- Job: the round earthing pin of a 125 V plug. It enters the outlet before the blades, which stand out 17 mm, and leaves after them.
- Diameter 4.67 to 4.83 mm; at least 20 and at most 21.4 mm out from the plug's face, which is the datum.
- Pressed from behind into a 4.65 bore in a nylon plate. The plate's rear face is 5.5 mm behind the datum, and the bore has a 0.3 chamfer there. The depth must be positive.
- Soft PVC surrounds all that lies behind the plate.
- Joined without solder to a stranded copper core of 0.82 mm², about 1.2 across, coming from the rear.
- Carries current only in a fault. Bears 44 N forward when the cable is pulled.
- Yearly need: 2,000,000.

A solid brass C260 pin is cold headed from wire, which wastes almost no metal where turning would make swarf. It is then nickel plated.

At 4.75 mm across and 21.4 long, it leads the blades by 4.4 mm. That length is the upper limit, so its tolerance may only go down. The hemispherical nose finds the outlet's hole.

A flange of 5.8 x 1.5 mm sets the depth against the plate. Past the bore's chamfer and the flange's 0.2 mm edge radius, a ring about 0.08 mm wide bears flat, about 1.25 mm², so 44 N presses with 35 MPa. PVC behind the flange takes a push from the front.

Behind the flange the pin tapers to a 2.8 mm root, from which a 3.5 mm barrel runs back. The barrel is annealed so that it can be crimped, and closes to a hexagon 2.3 mm across flats and 4 mm long round the strands. Every step gets smaller from the flange outward, so there is no undercut for the heading dies.

CAD program (CadQuery, mm):

```python
"""Earth pin."""

import math
import cadquery as cq

CRIMP_L = 4
PIN_CRIMP_AF = 2.3
STRANDS_D = 0.95
PIN_D = 4.75
PIN_OUT = 21.4
BRIDGE_X = -5.5
FLANGE_D = 5.8
FLANGE_L = 1.5
FLANGE_R = 0.2
PIN_BARREL_D = 2.8
PLUG_CRIMP_X = -10.5


def across(x):
    """The plane at x, with y to the right and z up."""
    return cq.Workplane("YZ", origin=(x, 0, 0))


def pin_head():
    """The earth pin from its round nose to the start of its crimp barrel. Its flange bears on the nylon plate in front, whose rear face is at BRIDGE_X, and on the PVC behind."""
    r, flange_x = PIN_D / 2, BRIDGE_X - FLANGE_L
    return (
        cq.Workplane("XY")
        .moveTo(PLUG_CRIMP_X, 0)
        .lineTo(PLUG_CRIMP_X, PIN_BARREL_D / 2)
        .lineTo(flange_x, r)
        .lineTo(flange_x, FLANGE_D / 2)
        .lineTo(BRIDGE_X, FLANGE_D / 2)
        .lineTo(BRIDGE_X, r)
        .lineTo(PIN_OUT - r, r)
        .tangentArcPoint((PIN_OUT, 0), relative=False)
        .close()
        .revolve(360, (0, 0, 0), (1, 0, 0))
        .edges("%CIRCLE")
        .edges(cq.selectors.RadiusNthSelector(-1))
        .fillet(FLANGE_R)
    )


def make_earth_pin():
    """The pin with its barrel crimped on the strands. Before that the barrel is round, 2.8 across and about 3.5 long, with a 1.5 bore for the core."""
    flat = PIN_CRIMP_AF / 2
    corner = flat / math.cos(math.radians(30))
    crimp = (
        across(PLUG_CRIMP_X)
        .polyline([
            (corner, 0), (corner / 2, flat), (-corner / 2, flat),
            (-corner, 0), (-corner / 2, -flat), (corner / 2, -flat),
        ])
        .close()
        .moveTo(0, 0)
        .circle(STRANDS_D / 2)
        .extrude(-CRIMP_L)
    )
    return pin_head().union(crimp)


result = make_earth_pin()
```
